- A free-running wheel that carries and guides an acetal track; one design serves at the ground, front and top.
- Datum: the track's mid-plane, outboard positive. A 626 ball bearing (6 x 19 x 6 mm) lies from -2 to +4 mm and is fitted from outboard. Only its outer ring, a land 1.6 mm wide, may be touched.
- A 10 mm spacer meets the inner ring from inboard.
- The middle ground axle is 25 mm above the ground, the other two 25.5 mm, and the track under the wheel is 5 mm thick.
- Two rows of guide horns, 5.5 mm high, stand 12.8 mm apart.
- Load: 18 N standing, 55 N in a bump.
- Dry floors with grit, no lubrication.
- 15,000 a year.

Fifteen thousand a year pays for a mould. Acetal would suit the mould and the press fit, but the track is acetal too, and that pair wears and squeaks where the horns rub the wheel dry in turns. The wheel must therefore be moulded in unfilled PBT, which runs dry on acetal; its sizes stay. The middle axle's height less the track's thickness gives a 40 mm wheel. Its 12 mm width leaves 0.4 mm to the horns on each side.

The bearing's seat is 18.9 mm, a press fit of 0.1 mm on the 19 mm ring. A shoulder 4 mm from the inboard face stops it. The shoulder's 16.6 mm opening touches only the outer ring and passes the spacer freely.

A solid wheel would sink and cool slowly. The back is therefore cored out, leaving a rim, hub and web of about 2 mm, joined by six ribs of 1.3 mm. The web lies outboard and gives a smooth face. The tread has 0.7° of draft, which takes only 0.15 mm off the radius across the width.

The part in FreeCAD (millimetres):

```python
"""Wheel. z = 0 is the inboard face, 6 mm inboard of the track's mid-plane, and z points outboard. The smooth face is up; the back is cored out between ribs."""

import math
import FreeCAD as App
import Part
from FreeCAD import Vector

TRACK_X = 94.5
WHEEL_D, WHEEL_W = 40, 12
WHEEL_WALL, WHEEL_RIBS = 2, 6
BEARING_D = 19
BEARING_W = 6
WHEEL_PRESS, WHEEL_LIP = 0.1, 1.2  # the outer ring is pressed in from outside, against a shoulder
LONG_SPACER = 20
SHORT_SPACER = 5
HULL_W = 135


def rectangle(x, length, width, z):
    """A rectangular wire centred on (x, 0, z)."""
    a, b = length / 2, width / 2
    return Part.makePolygon([Vector(x - a, -b, z), Vector(x + a, -b, z), Vector(x + a, b, z),
                             Vector(x - a, b, z), Vector(x - a, -b, z)])


WHEEL_SEAT = HULL_W / 2 + LONG_SPACER + SHORT_SPACER - (TRACK_X - WHEEL_W / 2)

r, hub, lean = WHEEL_D / 2, BEARING_D / 2 + WHEEL_WALL, WHEEL_W * math.tan(math.radians(0.7))
seat, lip, web, back = (BEARING_D - WHEEL_PRESS) / 2, BEARING_D / 2 - WHEEL_LIP, WHEEL_W - WHEEL_WALL, WHEEL_SEAT - WHEEL_WALL
section = [(r, 0), (r - lean, WHEEL_W), (seat + 0.5, WHEEL_W), (seat, WHEEL_SEAT + BEARING_W), (seat, WHEEL_SEAT), (lip, WHEEL_SEAT),
           (lip + 0.2, back), (hub, back), (hub + lean, web), (r - WHEEL_WALL - lean, web), (r - WHEEL_WALL, 0)]
profile = Part.Face(Part.makePolygon([Vector(x, 0, z) for x, z in section + section[:1]]))
wheel = profile.revolve(Vector(0, 0, 0), Vector(0, 0, 1), 360)

# the outer rim, and both corners at the bottom of the cored-out back
rims = [e for e in wheel.Edges
        if isinstance(e.Curve, Part.Circle) and e.Curve.Radius > hub and e.Curve.Center.z > web - 0.01]
wheel = wheel.makeFillet(0.6, rims)

middle, length, width = (hub + r - WHEEL_WALL) / 2, r - WHEEL_WALL - hub + 1.6, 1.3
depth = web - back
draft = 2 * depth * math.tan(math.radians(1))
rib = Part.makeLoft([rectangle(middle, length - draft, width - draft, web + 0.5 - depth),
                     rectangle(middle, length, width, web + 0.5)], True, True)
ribs = [rib.rotated(Vector(0, 0, 0), Vector(0, 0, 1), i * 360 / WHEEL_RIBS) for i in range(WHEEL_RIBS)]
wheel = wheel.multiFuse(ribs).removeSplitter()

result = wheel
Part.show(result)
```
